Design the piece that joins a reducer's output to the next link of a palletizer arm, passing 1050 N m at peak and a tilting moment of about 600 N m. Measured outward from the output's face, the reducer offers a 60 mm recess 3 mm deep, twelve M8 threads 18 mm deep on a 96 mm circle, and a 5 mm dowel hole on that circle midway between two of them. The link ends in a socket of 150.06 mm bore and 170 mm outside, reaching from 0 to 18 mm, with twelve radial M6 screws and two opposed 6 x 20 dowels at 9 mm, the screws 15 degrees off the dowels; it must fit in any quarter turn. A 16 mm cable tube is fixed on the axis, and 120 hubs are needed a year.

Everything here is round, so I turn a disc from 7075-T6 bar, whose strength suits threads that are undone at service. It is 150 mm across and 18 mm thick and fills the socket.

A 60 mm pilot, 1.5 mm high, centres it on the reducer. Peak torque asks 1050 / 0.048 / 12 = 1.8 kN of each M8 screw's joint. With 15 kN of preload and friction of 0.15, each holds 2.25 kN. The dowel only sets the angle. The heads sink into 14 mm counterbores 10 mm deep, leaving 8 mm under them, so an M8 x 20 reaches 12 mm into the reducer.

Twelve radial M6 threads take the link's screws. They lie between the counterbores, so the two sets of holes never meet. Four dowel holes at 90 degrees, where the link uses two, allow the quarter turns. The 16.06 mm middle bore leaves a thin gap for gluing in the cable tube.

The model, in CadQuery:

```python
"""Large hub. The reducer's output face lies at z = -95, and outward is toward -z."""

import math
import cadquery as cq


def polar(radius, angle):
    return radius * math.cos(math.radians(angle)), radius * math.sin(math.radians(angle))


PITCH = {3: 0.5, 4: 0.7, 5: 0.8, 6: 1, 8: 1.25, 10: 1.5, 12: 1.75, 16: 2, 20: 2.5}
CLEAR = {3: 3.4, 4: 4.5, 5: 5.5, 6: 6.6, 8: 9, 10: 11, 12: 13.5, 16: 17.5}
CAP_HEAD = {3: 5.5, 4: 7, 5: 8.5, 6: 10, 8: 13, 10: 16, 12: 18, 16: 24}  # ISO 4762
LEAD_IN = 0.5


class LARGE:
    front = 95
    branch = 170
    hub = 150
    lap = 18
    output = 120
    bolt = 8
    pins = 6
    count = 12


PILOT_H = 1.5
CABLE_TUBES = 16
SEAM_DOWELS, HUB_DOWEL = (6, 20), (5, 12)  # two clock each seam, one each hub
HUB_BOLTS = (20, 8)  # length, and the hub's thickness under the head


def radial_pegs(d, across, count, z, depth, start=0):
    """Pegs round the z axis that reach inward from the diameter across."""
    peg = cq.Workplane("YZ", origin=(across / 2, 0, z)).circle(d / 2).extrude(-depth)
    pegs = cq.Workplane("XY")
    for k in range(count):
        pegs = pegs.add(peg.rotate((0, 0, 0), (0, 0, 1), start + 360 * k / count))
    return pegs.combine()


def male_end(body, m, z):
    """Radial threads in a spigot that runs from z over the lap."""
    middle, start = z + m.lap / 2, 180 / m.count
    body = body.cut(radial_pegs(m.pins, m.hub, m.count, middle, 2 * m.pins + 2.5, start))
    body = body.cut(radial_pegs(round(m.pins - PITCH[m.pins], 1), m.hub, m.count, middle, 2 * m.pins + 5, start))
    d, length = SEAM_DOWELS
    # the spigot fits in each quarter turn
    return body.cut(radial_pegs(d, m.hub, 4, middle, length - (m.branch - m.hub) / 2 + 2))


m = LARGE

face, r, bore, pilot = -m.front, m.hub / 2, CABLE_TUBES / 2 + 0.03, m.output / 4
screw_circle = m.output / 2 - 1.5 * m.bolt

hub = (
    cq.Workplane("XZ")
    .polyline([
        (bore + LEAD_IN, face - m.lap),
        (r - 1, face - m.lap),
        (r, face - m.lap + 1),
        (r, face),
        (pilot, face),
        (pilot, face + PILOT_H - 0.3),
        (pilot - 0.3, face + PILOT_H),
        (bore, face + PILOT_H),
        (bore, face - m.lap + LEAD_IN),
    ])
    .close()
    .revolve(360, (0, 0, 0), (0, 1, 0))
)

# Screws, with their heads sunk from the outward side
outward = cq.Plane(origin=(0, 0, face - m.lap), xDir=(1, 0, 0), normal=(0, 0, -1))
hub = (
    hub.copyWorkplane(cq.Workplane(outward))
    .polarArray(screw_circle, 0, 360, m.count)
    .cboreHole(CLEAR[m.bolt], CAP_HEAD[m.bolt] + 1, m.lap - HUB_BOLTS[1])
)

# Dowel, midway between two screws
hub = (
    hub.copyWorkplane(cq.Workplane("XY", origin=(0, 0, face)))
    .pushPoints([polar(screw_circle, 180 / m.count)])
    .hole(HUB_DOWEL[0])
)

hub = male_end(hub, m, face - m.lap)

result = hub
```
